Between a servomotor and its cycloidal reducer, on the roll axis of a robot arm, there has to be a part that centres one on the other and keeps the reducer's oil out of the motor.

Datum is the reducer's face. It carries a pilot 120 mm across and 4 high, and sixteen 9 mm holes on a 194 circle, with M8 threads in the housing behind them. The same joint must hold the reducer against 3.9 kNm at the peak.

The motor's face stands 25 mm from the datum. It has a 130 pilot, 4 high, four 13.5 holes on a 200 circle halfway between the axes of its 180 square flange, and a 40 mm shaft collar, 18 long, for a seal. The flange's corners reach a diameter of 232. The motor's peak is 65 Nm.

All this lies in a round recess of 246 mm in the housing. 600 a year.

Two bolt circles of nearly the same size, 194 and 200 mm, have to share one ring 25 mm thick. The reducer's M8 screws go in first. Their heads sink 10 mm, below the motor's face, and clamp adapter and reducer to the housing together. The motor's four M12 threads lie between them, with about 6 mm of steel left to the nearest counterbore.

Those heads and threads load the ring hard, so it is C45 steel, turned from bar. It is 232 across, as far as the motor's corners reach, and keeps 7 mm from the recess.

The motor's pilot bore and the seal's seat are cut in one chucking, so the lip runs true to the shaft. The seat is 55 across and 8 long and begins 5 mm behind the motor's face, which puts the lip on the collar. On the other side a 120 bore, 5 deep, takes the reducer's pilot.

The part in build123d (millimetres):

```python
"""Roll adapter. The motor's face lies at z = 0, and the reducer's face, the datum, at z = 25."""

import math
from typing import NamedTuple
from build123d import *

LEAD = 0.8  # lead-in chamfer
POINTED = 25  # larger drills leave a flat floor
Z = Vector(0, 0, 1)
METRIC = {3: (0.5, 2.5, 3.4, 5.5, 2.5, 6.5), 4: (0.7, 3.3, 4.5, 7, 3, 8), 5: (0.8, 4.2, 5.5, 8.5, 4, 10), 6: (1, 5, 6.6, 10, 5, 11),
          8: (1.25, 6.8, 9, 13, 6, 15), 10: (1.5, 8.5, 11, 16, 8, 18), 12: (1.75, 10.2, 13.5, 18, 10, 20), 16: (2, 14, 17.5, 24, 14, 26),
          20: (2.5, 17.5, 22, 30, 17, 33), 24: (3, 21, 25, 36, 19, 50)}


class Holes(NamedTuple):
    """Holes that go in against `out`; a tapped one is drilled four pitches deeper than its thread."""
    points: list
    out: Vector
    d: float
    depth: float
    kind: str = "drilled"
    sink: float = 0
    sink_d: float = 0
    fine: float = 0

    @property
    def pitch(self):
        return self.fine or METRIC[self.d][0]

    @property
    def tap_drill(self):
        return self.d - self.fine if self.fine else METRIC[self.d][1]


def tapped(points, out, m, depth, sink=0, sink_d=0, fine=0):
    return Holes([Vector(p) for p in points], out, m, depth, "tapped", sink, sink_d, fine)


def cleared(points, out, m, depth, sink=0):
    return Holes([Vector(p) for p in points], out, METRIC[m][2], depth, "drilled", sink, METRIC[m][5])


def reaming_stock(d):
    return 0.1 if d <= 13 else 0.25


def polar(r, angle):
    return r * math.cos(math.radians(angle)), r * math.sin(math.radians(angle))


def plane_of(axis, level=0):
    """The sketch plane square to an axis; its coordinates are (y, z), (x, z) or (x, y)."""
    return Plane.YZ.offset(level) if axis.X else Plane.XZ.offset(-level) if axis.Y else Plane.XY.offset(level)


def ring(centre, axis, r, count, start=0.5):
    """Points evenly spaced on a circle; the first lies `start` pitches round."""
    flat = plane_of(axis)
    return [Vector(centre) + flat.from_local_coords(polar(r, (k + start) * 360 / count)) for k in range(count)]


def aimed(origin, z_dir, x_dir=None):
    return Plane(origin=origin, z_dir=z_dir, x_dir=x_dir).location


def turned(profile, origin=(0, 0, 0), axis=Z):
    """A solid of revolution through corners (r, z), or (r, z, radius) where the corner is rounded."""
    with BuildPart() as part:
        with BuildSketch(Plane.XZ) as sketch:
            with BuildLine():
                Polyline(*[corner[:2] for corner in profile], close=True)
            make_face()
            for r, z, *radius in profile:
                if radius:
                    fillet(sketch.vertices().sort_by_distance((r, z, 0))[0], radius[0])
        revolve(axis=Axis.Z)
    return aimed(origin, axis) * part.part


def rod(r, start, end, origin=(0, 0, 0), axis=Z, bore=0):
    return turned([(bore, start), (r, start), (r, end), (bore, end)], origin, axis)


def stepped(outside, inside=(), lead=LEAD):
    """A turned profile from steps (r, from z, to z), with a lead-in on every outer corner."""
    corners = [(r, z) for r, *span in outside for z in span]
    corners += [(r, z) for r, *span in inside or [(0, outside[0][1], outside[-1][2])] for z in span][::-1]
    profile = []
    for before, here, after in zip(corners[-1:] + corners, corners, corners[1:] + corners[:1]):
        back, on = (Vector(before) - Vector(here)).normalized(), (Vector(after) - Vector(here)).normalized()
        if here[0] and on.cross(back).Z > 0.9:
            profile += [(here[0] + lead * way.X, here[1] + lead * way.Y) for way in (back, on)]
        else:
            profile.append(here)
    return profile


def cut(*solids):
    add(list(solids), mode=Mode.SUBTRACT)


def drill(*patterns):
    """Cuts holes into the part being built."""
    for holes in patterns:
        r, floor = holes.d / 2, holes.sink + holes.depth
        bore = [(holes.sink_d / 2, 0), (holes.sink_d / 2, -holes.sink)] if holes.sink else []
        bore += [(r, -holes.sink), (r, -floor)]
        if holes.kind == "tapped":
            r = holes.tap_drill / 2
            bore += [(r, -floor), (r, -floor - 4 * holes.pitch)]
        if holes.kind == "reamed":
            r -= reaming_stock(holes.d)
            bore += [(r, -floor)]
        tool = turned([(0, 0), *bore, (0, bore[-1][1] - 0.6 * r * (2 * r <= POINTED))])
        cut(*[aimed(p, holes.out) * tool for p in holes.points])


class Motor(NamedTuple):
    """Servomotor."""
    flange: float
    corner_r: float
    body: float
    cap: float
    length: float
    pilot_r: float
    bolt_r: float
    bolt: int
    shaft_r: float
    shaft: float
    outlet: tuple
    kg: tuple  # case, stator, rotor, brake, resolver, each bearing
    name: str
    iron: tuple = ()  # radii of rotor and stator, where they are larger than the frame's usual ones


class Reducer(NamedTuple):
    """Cycloidal reducer."""
    flange_r: float
    flange: float
    body_r: float
    carrier_r: float
    length: float
    case_ring: tuple
    out_ring: tuple
    shaft_r: float
    offset: float
    ratio: int
    kg: tuple  # case, carrier, input, each disc, each bearing
    name: str


ROLL_MOTOR = Motor(180, 116, 164, 172, 230, 65, 100, 12, 12, 48, (94, 0, -202), (8.4, 8.5, 5.4, 3, 0.3, 0.2),
                   "AC servomotor 5.5 kW 400 V 2200 rpm, 26 Nm at stall on 10 A, 65 Nm peak on 28 A, with 24 V brake, resolver and thermistor")
SPIGOT = 4
ADAPTER = 25
SHAFT_SEALS = {16: (25, 34, 8), 12: (20, 27.5, 8)}  # DIN 3760: the collar's radius, outside radius and width, by the shaft end's radius
SMALL_REDUCER = Reducer(108, 30, 84, 68, 100, (97, 16, 8), (39, 10, 12), 12, 0, 81, (8.9, 5.2, 0.33, 0.95, 0.5), "cycloidal reducer 1750 Nm 81:1")


def turned_piece(profile, *holes, outside=(), inside=()):
    """`outside` and `inside` are grooves: level, radius and width."""
    with BuildPart() as piece:
        add(turned(profile))
        for z, r, width in outside:
            cut(rod(2 * r, z, z + width, bore=r))
        for z, r, width in inside:
            cut(rod(r, z, z + width))
        drill(*holes)
    return piece.part


def adapter_bore(motor, reducer, high):
    _, seal_r, seal = SHAFT_SEALS[motor.shaft_r]
    floor = SPIGOT + 1
    return [(motor.pilot_r, 0, floor), (seal_r, floor, floor + seal), (seal_r - 4, floor + seal, high - floor), (reducer.carrier_r - 8, high - floor, high)]


ROLL_ADAPTER = stepped([(ROLL_MOTOR.corner_r, 0, ADAPTER)], adapter_bore(ROLL_MOTOR, SMALL_REDUCER, ADAPTER))
ROLL_ADAPTER_HOLES = {
    "ring": cleared(ring((0, 0, 0), Z, *SMALL_REDUCER.case_ring[:2]), -Z, 8, ADAPTER - 10, 10),
    "motor": tapped(ring((0, 0, 0), Z, ROLL_MOTOR.bolt_r, 4), -Z, 12, ADAPTER)}

result = turned_piece(ROLL_ADAPTER, *ROLL_ADAPTER_HOLES.values())
```
